Each suction cup of a glass lifter floats on four sprung stems, so that it settles flat on the pane. Your plate holds the stems' guides to the slider that carries the cup. 240 a year.

Datum is the cup's centre, x outward along the arm, y across. The slider is a 60 mm square box along x; the plate is fixed to its back. The guides are tubes of 25 outside, at x ±28 and y ±78, and pass forward on both sides of the slider. The slider ends at x 50. A locking pin with a 25 mm grip sits on the same back face at x −70, and fingers must reach it.

The cup pulls forward with up to 7.1 kN. When the pane hangs upright it also drags sideways with up to 4.9 kN, at the glass, 135 in front of the slider's back face. Expect rain and rough handling.

The plate bridges from the slider to guides on either side, so it bends where it leaves the slider. The sideways drag is the worse case: 4,900 × 135 = 662 N·m, half to each side. Across 100 mm of 10 mm plate that gives 331,000 / 1,667 = 199 MPa. A 6 mm plate would reach about 550, above the yield of S355. The straight pull gives only about 102 MPa: 3,550 N on each side at 48 mm.

I make it a flat rectangle, 100 × 205 mm, with 20 mm corners. It ends level with the slider at x 50, and at x −50 leaves 7.5 mm to the pin's grip. Round each guide at least 9 mm of plate remains for the weld.

The guide holes are 25.2 mm, so the tubes drop in and the cut pattern sets their spacing. A further 12 mm hole lies at the centre. Laser cutting makes the whole part; it is tumbled to take off the edges, and zinc-plated after welding.

The model, in CadQuery:

```python
"""Stem plate."""

import cadquery as cq

STEMS, STEM_PLATE = [(x, y) for x in (-28, 28) for y in (-78, 78)], (100, 205)
STEM_GUIDE = (25, 2, 80)
STEM_PLATE_T = 10

result = (
    cq.Workplane("XY")
    .box(*STEM_PLATE, STEM_PLATE_T, centered=(True, True, False))
    .edges("|Z")
    .fillet(20)
    .cut(
        cq.Workplane("XY")
        .pushPoints(STEMS)
        .circle((STEM_GUIDE[0] + 0.2) / 2)
        .extrude(STEM_PLATE_T)
    )
    .cut(cq.Workplane("XY").circle(12 / 2).extrude(STEM_PLATE_T))
)
```
